One knob must lock two things on this camera head: a slide on a rail, and the swivel plate above it. Design the moving jaw that does both.

Origin: swivel axis at the rail's top, x across the rail, z up. The rail is 38 wide; its sides go 1.5 down, then 45 degrees inward for 3; below z -4.5 it is 38 wide again. The swivel plate is round, 36 across at z 12.5, and tapers at 45 degrees to 32 at z 14.5. The jaw sits on the -x side. The clamp's body ends at x -15.2 and is 36 long.

A 4.8 stud at y 0, z 5.5 ends at x -25 and pulls 1,250 N toward +x through a vertical 2 mm pin at x -22.5. Two 3 mm guide pins at y ±13, z 5.5 are fixed in the jaw; 4.5 mm springs round them push it 0.8 open. The pillar turns above z 18. Dust; 600 a year.

Rail and plate both have 45 degree flanks, so a C-shaped jaw can wedge on both at once. The rail's flank is touched at about z -2.5 and the cone at z 13.4. The stud lies midway, so each takes half the pull, about 625 N.

I mill the jaw from 6061-T6, 36 mm long, from x -26 to -16, and anodise it black. The rib between its two hooks stays 0.3 mm clear of the rail's top and ends at z 10.2, so only the flanks touch. The lower lip reaches 2 mm under the rail's edge. After 0.8 mm of opening it still hooks 1.2 mm. The upper flank is flat and meets the round cone on one line.

The stud's hole is 9 mm deep with a flat floor, which leaves 1 mm of metal outside. The pin's hole crosses it from below. The guide pins are gripped over 5 mm, behind spring seats 5 mm across and 1.5 deep. Outer edges have 0.8 mm chamfers.

The model, in FreeCAD:

```python
"""Nadir jaw."""

import math
import FreeCAD as App
import Part
from FreeCAD import Vector

POINT_ANGLE = 140
LEAD = 0.3
EDGE = 0.8
DOWEL_PRESS = 2.98
DOWN = Vector(0, 0, -1)
RIGHT = Vector(1, 0, 0)
SIDES = (-1, 1)
ARCA = 38
RAIL_LAND = 1.5
BASE_HALF = 18
BASE_TOP = 10.5
LIP_BOTTOM = -4
LIP_TOP = 15.5
RAIL_LIP_TIP = 17
DISC_LIP_TIP = 16.2
RAIL_FLANK = ARCA / 2 + RAIL_LAND  # where the dovetail's flank would meet the rail's top
JAW_OUTER, JAW_RIB, JAW_PLAY, JAW_RADIUS = -26, -16, 0.3, 3.5
STUD_HEIGHT = 5.5
STUD_SHANK = 4.8
STUD_SEAT = dict(d=STUD_SHANK + 0.1, depth=9, lead=LEAD, point=False)
CROSS_PIN = 2
CROSS_PIN_AT = -22.5
CROSS_PIN_SEAT = dict(d=CROSS_PIN, depth=LIP_TOP - LIP_BOTTOM + 0.1, lead=LEAD)
SPRING_AT = 13
SPRING_SEAT = dict(d=5, depth=1.5, lead=LEAD, point=False)
GUIDE_SEAT = dict(d=DOWEL_PRESS, depth=7)
SPRING_LINES = [(s * SPRING_AT, STUD_HEIGHT) for s in SIDES]
THRUST_THICK = 1
DISC = 36
DISC_LAND = 1
DISC_FOOT = BASE_TOP + THRUST_THICK
DISC_FLANK = DISC / 2 + DISC_LAND + DISC_FOOT - BASE_TOP  # where the cone would meet the base's top


def point_of(d, angle=POINT_ANGLE):
    return d / 2 / math.tan(math.radians(angle / 2))


def drilled(place, normal, d, depth, lead=0, point=True, angle=90):
    """The room for a hole in a face that looks along normal."""
    r, into = d / 2, normal * -1
    start = point_of(2 * lead, angle)
    tool = Part.makeCylinder(r, depth - start, place + into * start, into)
    if lead:
        tool = tool.fuse(Part.makeCone(r + lead, r, start, place, into))
    if point:
        tool = tool.fuse(Part.makeCone(r, 0, point_of(d), place + into * depth, into))
    return tool


def prism(corners, y0, y1):
    """An outline of (x, z) corners, run along y."""
    points = [Vector(x, y0, z) for x, z in corners]
    return Part.Face(Part.makePolygon(points + points[:1])).extrude(Vector(0, y1 - y0, 0))


def rail_undercut(s, inner, top, half, play=0.0):
    """The room for the rail's dovetail in a clamp, on side s, from x = inner outward."""
    tip, lip = RAIL_LIP_TIP - RAIL_FLANK, s * (RAIL_LIP_TIP + play)
    return prism([(inner, top), (s * (RAIL_FLANK + top + play), top), (lip, tip), (lip, LIP_BOTTOM), (inner, LIP_BOTTOM)], -half, half)


def disc_undercut(floor):
    """The room for the swivel plate's cone in the jaw."""
    tip = BASE_TOP + DISC_FLANK - DISC_LIP_TIP
    corners = [(JAW_RIB, floor), (floor - BASE_TOP - DISC_FLANK, floor), (-DISC_LIP_TIP, tip), (-DISC_LIP_TIP, LIP_TOP), (JAW_RIB, LIP_TOP)]
    return prism(corners, -BASE_HALF, BASE_HALF)


def clamp_block(inner, outer, half, radius):
    """A clamp's block: square at x = inner, rounded at x = outer."""
    height = LIP_TOP - LIP_BOTTOM
    block = Part.makeBox(abs(inner - outer), 2 * half, height, Vector(min(inner, outer), -half, LIP_BOTTOM))
    corners = [e for e in block.Edges if e.BoundBox.ZLength > height - 0.1 and abs(e.CenterOfMass.x - outer) < 0.1]
    return block.makeFillet(radius, corners)


jaw = clamp_block(JAW_RIB, JAW_OUTER, BASE_HALF, JAW_RADIUS)
outer = [e for e in jaw.Edges if e.BoundBox.ZLength < 0.01 and e.CenterOfMass.x < JAW_RIB - 0.1]
jaw = jaw.makeChamfer(EDGE, outer)
# The play widens the rail's room at its top only through the height of its flank
jaw = jaw.cut(rail_undercut(-1, JAW_RIB, JAW_PLAY, BASE_HALF))
jaw = jaw.cut(disc_undercut(BASE_TOP - JAW_PLAY))
jaw = jaw.cut(drilled(Vector(JAW_RIB, 0, STUD_HEIGHT), RIGHT, **STUD_SEAT))
jaw = jaw.cut(drilled(Vector(CROSS_PIN_AT, 0, LIP_BOTTOM), DOWN, **CROSS_PIN_SEAT))
for y, z in SPRING_LINES:
    jaw = jaw.cut(drilled(Vector(JAW_RIB, y, z), RIGHT, **SPRING_SEAT))
    jaw = jaw.cut(drilled(Vector(JAW_RIB, y, z), RIGHT, **GUIDE_SEAT))

result = jaw.removeSplitter()
Part.show(result)
```
